- Houses the plug-in electrical connection on a robot sensor's wall, and is changed on the robot with hand tools. 600 a year.
- Wall: a flat 27.8 mm wide and 40 mm high; heights from its lower edge. Nothing may stand above 40 mm or more than 21 mm off the flat.
- On its centre line: an M3 thread at 28 mm, a hole for a 2.5 mm dowel at 15.5 mm, and a plug opening, 13 × 5.6 mm, at 34.3 mm.
- A rubber gasket lies between, 0.4 mm when squeezed. A nylon washer, 7 × 0.5 mm, seals under the M3 screw's head.
- Circuit board: 14 × 19 × 1 mm, centred at 27.6 mm, header toward the wall, soldered pins behind; the M3 screw passes through it.
- M8 connector: points sideways; rear thread M6×0.5, 4 mm long; 8 mm collar; three 0.6 mm leads run to the board.
- Dust, oil mist, knocks.

The board goes in from the back, so the block is milled from 6061-T6 flat bar with stepped pockets there, and hard anodised. It measures 19 × 26.2 × 12.4 mm and ends 1 mm below the wall's top.

The first pocket, 2.2 mm deep, leaves a ledge for the board. The next, 4.8 mm deep, clears the soldered pins. A small one, 9.3 mm deep, gives the leads room to turn.

The connector's thread enters from the side, 6.2 mm from the back, so its 8 mm collar stays off the wall and 3.2 mm of metal remains outside the thread.

One M3 screw in a 7.3 mm counterbore holds the block, with 3.3 mm under its head. A pressed dowel near the lower end stops it turning. Outer edges are rounded and the top slopes; the two edges across the block, at the slope's upper and lower ends, and the back's outer rim are drawn sharp and are broken by 0.3 mm before anodising.

CAD program (CadQuery, mm):

```python
"""Connector block.

x = 0 on its back, with the wall on the +X side; z = 0 at its underside, 12.8 mm above the wall's lower edge.
"""

from math import atan, cos, sin
import cadquery as cq

PRESS = -0.02
REAM_STOCK, REAM_RUN_OUT = 0.2, 0.6
CLEAR = {2: 2.4, 3: 3.4, 4: 4.5, 6: 6.6}
MOUTH = 0.6  # a hole's chamfer is this much wider than the hole
BLOCK_W = 19
BLOCK_H = 26.2
BLOCK_T = 12.4
BLOCK_CORNER = 1.5
BLOCK_TOP_FLAT, BLOCK_SLOPE_H, BLOCK_ROUND, BLOCK_ROUND_OUT = 2, 6.5, 1, 0.01  # the slope's rounds run out just clear of the sides
BLOCK_SLOPE = atan(BLOCK_SLOPE_H / (BLOCK_T - BLOCK_TOP_FLAT))
BLOCK_SCREW_Z = 15.2
BLOCK_M = 3
BLOCK_HEAD_D = 7.3
BLOCK_HEAD_DEPTH = 4.3
BLOCK_PIN_Z = 2.7
BLOCK_PIN_D = 2.5
BLOCK_PIN_DEPTH = 4.5
BOARD_W = 14
BOARD_H = 19
BOARD_CORNER = 2
BOARD_Z = 14.8
BOARD_GAP = 0.15
LEDGE = 1
BOARD_SEAT, UNDER_BOARD = 2.2, 4.8
LEAD_ROOM_Z, LEAD_ROOM_H, LEAD_ROOM_W, LEAD_ROOM_DEPTH = 8.4, 4.6, 9, 9.3
BLOCK_POCKETS = [(BOARD_W + 2 * BOARD_GAP, BOARD_H + 2 * BOARD_GAP, BOARD_Z, BOARD_SEAT),
                 (BOARD_W - 2 * LEDGE, BOARD_H - 2 * LEDGE, BOARD_Z, UNDER_BOARD),
                 (LEAD_ROOM_W, LEAD_ROOM_H, LEAD_ROOM_Z, LEAD_ROOM_DEPTH)]
M8_X = -6.2
M8_Z = 9
M8_M = 6
M8_PITCH = 0.5
M8_THREAD, M8_DEPTH = 5, 6.2


def rounded_block(w, h, z, depth, corner):
    """A block with rounded corners, from the back plane towards -X."""
    return cq.Workplane("YZ", origin=(0, 0, z)).rect(w, h).extrude(-depth).edges("|X").fillet(corner)


def dowel_hole(body, at, d, depth):
    """A blind reamed hole, drilled a little deeper."""
    return (
        body.copyWorkplane(at).cskHole(d, d + MOUTH, 90, depth)
        .copyWorkplane(at).hole(round(d, 1) - REAM_STOCK, depth + REAM_RUN_OUT)
    )


block = rounded_block(BLOCK_W, BLOCK_H, BLOCK_H / 2, BLOCK_T, BLOCK_CORNER)
block = block.faces("<X").edges().fillet(BLOCK_ROUND)

# The sloped top, with its two side edges rounded
slope = cq.Plane(origin=(-BLOCK_TOP_FLAT, 0, BLOCK_H), xDir=(0, 1, 0), normal=(cos(BLOCK_SLOPE), 0, sin(BLOCK_SLOPE)))
under_slope = (
    cq.Workplane(slope)
    .workplane(offset=-2 * BLOCK_H)
    .center(0, -BLOCK_H)
    .rect(BLOCK_W + 2 * BLOCK_ROUND_OUT, 2 * BLOCK_H)
    .extrude(4 * BLOCK_H)
    .edges(cq.selectors.ParallelDirSelector(slope.zDir))
    .fillet(BLOCK_ROUND)
)
block = block.intersect(under_slope)

# Ledge for the board, room for its soldered pins, and room for the connector's leads
for w, h, z, depth in BLOCK_POCKETS:
    block = block.cut(rounded_block(w, h, z, depth, BOARD_CORNER))

front = cq.Workplane(cq.Plane(origin=(-BLOCK_T, 0, BLOCK_SCREW_Z), xDir=(0, -1, 0), normal=(-1, 0, 0)))
block = block.copyWorkplane(front).cboreHole(CLEAR[BLOCK_M], BLOCK_HEAD_D, BLOCK_HEAD_DEPTH, BLOCK_T)

block = dowel_hole(block, cq.Workplane("YZ", origin=(0, 0, BLOCK_PIN_Z)), BLOCK_PIN_D + PRESS, BLOCK_PIN_DEPTH)

side = cq.Workplane("XZ", origin=(M8_X, -BLOCK_W / 2, M8_Z))
block = block.copyWorkplane(side).hole(M8_M, M8_THREAD)
block = block.copyWorkplane(side).hole(M8_M - M8_PITCH, M8_DEPTH)

result = block
```
